On each side of a lift carriage, one upright piece joins the fork beam to the guide rollers. Use the track's centre line and the floor as datums, with the lift down. Two roller axles with 35 mm spigots sit on the centre line at heights of 110 and 750 mm, and two thrust pads at 200 and 660, each on an M10 screw. The fork beam is 80 mm square, its front 145 mm ahead of the line and its top 125 mm high. A cross beam 60 mm square has the same front and spans 720 to 780 mm. After 920 mm of travel the piece must stop the lift against a plate 1,776 mm above the floor. Each roller pushes with 9 kN, 27 mm from the piece's middle plane. Our laser cuts up to 12 mm. Quantity: 120 a year.

The piece bends in its own plane, so a flat plate on edge suits it: 12 mm S355, laser cut. Just above the fork beam the upper roller gives 9 kN x 625 mm = 5.6 kN m. The plate is 190 wide there, 72,200 mm3, so 78 MPa. The offset roller adds about 9,000 x 27 / (100 x 12² / 6) = 100 MPa across the thickness. S355 keeps a factor of 2 even if the two are added.

A notch 81 high wraps the fork beam and is welded to its top, back and underside; the cross beam rests on a step. Bores of 35.3 take the axle spigots, and the pad holes are tapped M10. The top ends at 856, which meets the stop plate after exactly 920.

The model, in CadQuery:

```python
"""Cheek, drawn lying flat: x runs back from the track's centre line, y up from the floor."""

import cadquery as cq

DEPTH = 1400
HEIGHT = 1850
TUBE = 60
PLATE_T = 10
LIFT_TRAVEL = 920
FORK_H = 80
FORK_TOP = 125
BACK_Y = 1205
MAST_W = 100
MAST_Y = DEPTH - MAST_W / 2
SHIM_T, MAST_SHIMS = 2, 2  # shims between the stop plate and the welded frame above it
MAST_TOP = HEIGHT - TUBE - MAST_SHIMS * SHIM_T
CHEEK_T = 12
GUIDE_ZS, PAD_ZS = (110, 750), (200, 660)
STUB_SPIGOT = 35


front, jaw, beam = BACK_Y - MAST_Y, FORK_TOP - FORK_H - 1, GUIDE_ZS[1] - TUBE / 2
top = MAST_TOP - PLATE_T - LIFT_TRAVEL
corners = [(front, FORK_TOP), (front + FORK_H, FORK_TOP), (front + FORK_H, jaw), (front, jaw), (front, jaw - 17), (45, jaw - 17),
           (45, top), (-45, top), (front + TUBE, beam + TUBE), (front + TUBE, beam), (front, beam)]

result = (
    cq.Workplane("XY")
    .polyline(corners).close()
    .pushPoints([(0, z) for z in GUIDE_ZS]).circle((STUB_SPIGOT + 0.3) / 2)
    .pushPoints([(0, z) for z in PAD_ZS]).circle(10 / 2)
    .extrude(CHEEK_T)
)
```
